This arm carries an idler gear between two wheels in a toy's greased gearbox and must follow the driving gear's direction. Datum: a 2.0 mm rod's axis, with z = 0 on top of the rod's collar, which is 3.1 mm across.

- The driving gear (10 teeth, module 0.5, root diameter 4.05, tip 6.2) turns on the rod. Its end face is at z = 1.5 and a spring presses it down with 1.7 N.
- The idler has a 3.1 mm bore, lies from z = 1.8 to 4.8 and runs 9.5 mm from the rod. A rib over its rim keeps it down.
- The case floor is at z = -0.3. Two pegs, 2.4 mm across and up to z = 1.5, stand 10.39 mm from the rod at 137.3° and 248.7°. They must stop the idler's centre at 161.2° and 224.9°.

A stalled motor loads the idler's axis with up to 17 N. We build 100,000 a year.

Friction alone has to move this arm, so the gear must drag it harder than the collar holds it. I put a relief 3.4 mm across and 0.2 mm deep in the upper face. The gear then rubs outside 1.7 mm radius, while the collar rubs between 1.05 and 1.55 mm. With the same 1.7 N on both faces, the larger radius wins.

PA6 slides well when greased and is moulded in one piece with the idler's pin. The plate is 1.5 mm thick, which fills the gap between collar and gear.

The pegs' faces lie 3 mm beside the arm's line at both stops, so the arm is 6 mm wide with round ends.

The pin is 3 mm across, with a 5 mm shoulder that lifts the idler clear of the plate. At 17 N, 1.6 mm above the shoulder, it bends with 27/2.65 = 10 MPa. A 0.3 mm chamfer on its end leads the idler on.

The model, in CadQuery:

```python
"""Swing arm, drawn along +x from the rod's axis. The top of the rod's collar, z = 0 in the brief, is z = -12.3 here."""

import cadquery as cq

PLAY = 0.2  # running clearance of moulded parts
ROD_D = 2.0
MODULE = 0.5
PINION = (10, 0.3)
IDLER = (28, -0.3)
LOW_Z = (-10.5, -7.5)
SWING_Z = (-12.3, -10.8)
IDLER_PIN_D = 3
SWING_R = 3
SWING_RELIEF_D = 3.4


def pitch_r(gear):
    return MODULE * gear[0] / 2


SWING_L = pitch_r(PINION) + pitch_r(IDLER)


def bore(at, z0, z1, d):
    return cq.Workplane("XY", origin=(*at, z0)).circle(d / 2).extrude(z1 - z0)


arm = (
    cq.Workplane("XY", origin=(0, 0, SWING_Z[0]))
    .center(SWING_L / 2, 0)
    .slot2D(SWING_L + 2 * SWING_R, 2 * SWING_R)
    .extrude(SWING_Z[1] - SWING_Z[0])
    .cut(bore((0, 0), SWING_Z[0], SWING_Z[1], ROD_D + PLAY / 2))
    .union(bore((SWING_L, 0), SWING_Z[1], LOW_Z[0] - 0.1, IDLER_PIN_D + 2))
    .union(bore((SWING_L, 0), SWING_Z[1], LOW_Z[1] + 0.2, IDLER_PIN_D))
    .faces(">Z")
    .edges()
    .chamfer(0.3)
    .cut(bore((0, 0), SWING_Z[1], SWING_Z[1] - PLAY, SWING_RELIEF_D))
)

result = arm
```
